Hot acid pipes, 19.05 mm across and at up to 150 °C, pass through PVC walls 10 mm thick, and the PVC should stay under 60 °C. A sleeve is wanted that keeps each pipe centred and off the wall. The hole in the wall may be up to 32 mm, there is room for a face of 45 mm round it on one side, and only that side can be reached. Acid may drip on it. With six in each machine, 72 are needed a year.

PTFE bears the acid and the temperature and conducts heat poorly, so a turned sleeve of it suits. The bore is 19.15 mm, 0.1 over the pipe, which slides through and stays centred.

As only one side can be reached, the bush screws into the wall: an M60 × 1.5 thread, with a head 70 mm across and 5 thick that stops against the face. A relief of 57.7 mm, 3 long, lies under the head. It is below the thread's root, so the head seats flat. The thread is 10 long; 7 mm of it grips the wall and the rest stands out behind. A 1.2 mm chamfer helps it start.

Between pipe and PVC there are over 19 mm of PTFE everywhere. With a pipe that stays hot for hours, it takes that much. An M30 bush would suit the hole given, but through 10 mm of wall its PTFE resists the heat with only 29 K/W, and the PVC round it, which sheds the heat to air at 25 °C (10 W/m²K on both faces), with 47 K/W. The PVC at the thread would so reach 25 + 125 × 47 / 76 = 102 °C, 42 over its limit, and soften. M32, with 33 and 44 K/W, would still give 96 °C. Even a bare hole of 32 mm, with only still air round the pipe (100 K/W, radiation included), would come to 63 °C.

At M60 the same sum, with 73 and 26 K/W, gives 58 °C. That is close, so whether it holds the wall under 60 °C with a pipe that stays hot for hours must be measured.

The bush so goes past two limits of the brief: it needs a hole tapped M60 × 1.5 where up to 32 mm is given, and a face of 70 mm where there is room for 45. Both are asked of the wall's designer, and the lead engineer must decide on them before any bush is made.

The model, in CadQuery:

```python
"""Wall bush. Screws into a PVC wall and keeps a hot pipe off it."""

import cadquery as cq

PLATE = 10
PIPE_D = 19.05
WALL_BUSH_D = 60  # M60 x 1.5: with less PTFE round the pipe, the PVC passes 60 C
WALL_BUSH_RELIEF = (57.7, 3)


def turned(*steps, start=0, bore=0):
    """A round piece along z, from steps (diameter, length)."""
    outline, z = [(bore / 2, start)], start
    for d, length in steps:
        outline += [(d / 2, z), (d / 2, z + length)]
        z += length
    outline.append((bore / 2, z))
    return cq.Workplane("XZ").polyline(outline).close().revolve(360, (0, 0), (0, 1))


bush = (
    turned((70, 5), WALL_BUSH_RELIEF, (WALL_BUSH_D, PLATE), start=-5, bore=PIPE_D + 0.1)
    .faces(">Z")
    .edges(cq.selectors.RadiusNthSelector(-1))
    .chamfer(1.2)
)

result = bush
```
